An ultrasonic transducer sticks out of the front of a robot, at its foremost point. It needs a metal tube around it that takes knocks of 30 N from the front in its place.

Measure from the front face of the sensor's case. The case has a 24 mm hole, 5 deep, its edge broken by 0.3; a circuit board lies directly behind it and must not be touched. The tube will be bonded there. The transducer is 20.8 across. It starts at that board and ends 11.5 ahead of the face, and its mesh must stay open to the front. The case is 30 square, and the tube should not overhang it.

It is in plain sight, within children's reach, and should match the case's bare aluminium. One for each robot, 20 a year.

For a short tube with a shoulder I turn 6061 aluminium bar: spigot, shoulder and bore in one chucking, so that they run true to each other, and the mouth in a second.

The tube stands 12 mm out of the case, 0.5 past the transducer's mesh, so a flat object strikes the rim first. The 28 mm outside leaves a shoulder on the case's face. Beyond the hole's broken edge about 140 mm² bears, and 30 N gives only 0.2 MPa. The bond carries none of the knock.

The spigot is 23.95 across, which leaves 0.05 for adhesive and keeps the tube central. At 4.8 long it ends 0.2 short of the board. The bore is 21, a close but free fit on the transducer.

A 1 mm chamfer takes the outer edge off the mouth for fingers. A child's fingertip also reaches the inner edge, round the 21 mm bore, which that chamfer would leave sharp: it is broken by 0.3, in the second chucking. One shallow groove, 1.1 wide and 0.4 deep, runs round the outside.

The model, in OpenSCAD:

```openscad
// Sensor barrel. Its shoulder lies on z = 0.

$fn = 96;

EDGE_BREAK = 0.3;
CAN_OUT = 28;
CAN_BORE = 21;
CAN_L = 12;
CAN_SPIGOT = 24;
CAN_SPIGOT_L = 4.8;
CAN_PLAY = 0.05;
CAN_GROOVE = [7.5, 1.1, 0.4];  // from the shoulder, width, depth
CAN_CHAMFER = 1;

module barrel() {
    start = CAN_GROOVE[0];
    width = CAN_GROOVE[1];
    depth = CAN_GROOVE[2];
    r_out = CAN_OUT / 2;
    r_spigot = (CAN_SPIGOT - CAN_PLAY) / 2;
    r_bore = CAN_BORE / 2;

    rotate_extrude()
        polygon([
            // spigot
            [r_bore + EDGE_BREAK, -CAN_SPIGOT_L],
            [r_spigot - EDGE_BREAK, -CAN_SPIGOT_L],
            [r_spigot, -CAN_SPIGOT_L + EDGE_BREAK],
            [r_spigot, 0],
            // shoulder and groove
            [r_out, 0],
            [r_out, start],
            [r_out - depth, start],
            [r_out - depth, start + width],
            [r_out, start + width],
            // mouth
            [r_out, CAN_L - CAN_CHAMFER],
            [r_out - CAN_CHAMFER, CAN_L],
            [r_bore + EDGE_BREAK, CAN_L],  // fingertips reach the mouth's inner edge
            [r_bore, CAN_L - EDGE_BREAK],
            // bore
            [r_bore, -CAN_SPIGOT_L + EDGE_BREAK],
        ]);
}

barrel();
```
